The part pushes glass vials, one at a time, from a magazine up into an oven. It stands on an arm that travels 130 mm.

Heights are from the arm's top face, with the arm down:

- Arm: 4 mm thick. An M4 screw comes through from below and reaches 6 mm past it.
- Magazine's underside: 132 mm. It must turn freely over the part.
- Oven's floor: 253.5 mm. With the arm up, a blade whose top lies 0.5 mm under that floor must close beneath the vial, with at least 1 mm to spare.
- On its way the part passes 14 mm holes and, in the blade, a slot 12 mm wide. Allow 1.5 mm each way for errors of position.
- Vial: 0.04 kg, flat base 19 mm across, up to 200 °C on its way back. If it jams, the drive pushes with 90 N.

300 a year.

Length decides this piece. Raised by 130 mm, its top must stand at least 254 mm up to leave 1 mm over the blade, so it needs 124 mm. Lowered, it must stay under 132 mm. It is 124.5 mm long: 1.5 mm over the blade, and 7.5 mm under the magazine.

A diameter of 8 mm leaves 2 mm each way in the blade's slot and 3 mm in the holes. As a strut fixed at its foot it would buckle at π² × 193,000 × 201/(4 × 124.5²) = 6.2 kN, so a jam at 90 N can't bend it that way.

It is stainless bright bar, faced, chamfered and tapped on a lathe: hot vials and spilt samples don't harm it, and the bar's surface needs no finish. The M4 thread is 8 mm deep for the 6 mm of screw. A 0.5 mm chamfer at the top keeps the edge from catching in a hole, and leaves a flat of 7 mm for the vial.

The part in CadQuery (millimetres):

```python
"""Lift rod."""

import cadquery as cq

PITCH = {2.5: 0.45, 3: 0.5, 4: 0.7, 5: 0.8, 6: 1, 8: 1.25, 12: 1}  # M12 is fine

ROD_D = 8
Z_ARM, T_ARM, Z_ROD_TOP = 11.5, 4, 140
Z_SLIDER = Z_ARM + T_ARM


def blind_thread(d, depth):
    """Tapped to depth, drilled three pitches further."""
    drill = core(d)
    end = depth + 3 * PITCH[d]
    return (
        cq.Workplane("XZ")
        .polyline([
            (0, 0),
            (d / 2, 0),
            (d / 2, depth),
            (drill / 2, depth),
            (drill / 2, end),
            (0, end + 0.3 * drill),
        ])
        .close()
        .revolve(360, (0, 0, 0), (0, 1, 0))
    )


def core(d):
    return round(d - PITCH[d] + 0.04, 1)


ROD_L = Z_ROD_TOP - Z_SLIDER

rod = (
    cq.Workplane("XY")
    .circle(ROD_D / 2)
    .extrude(ROD_L)
    .faces("<Z").edges().chamfer(0.3)
    .faces(">Z").edges().chamfer(0.5)
    .cut(blind_thread(4, 8))
)

result = rod
```
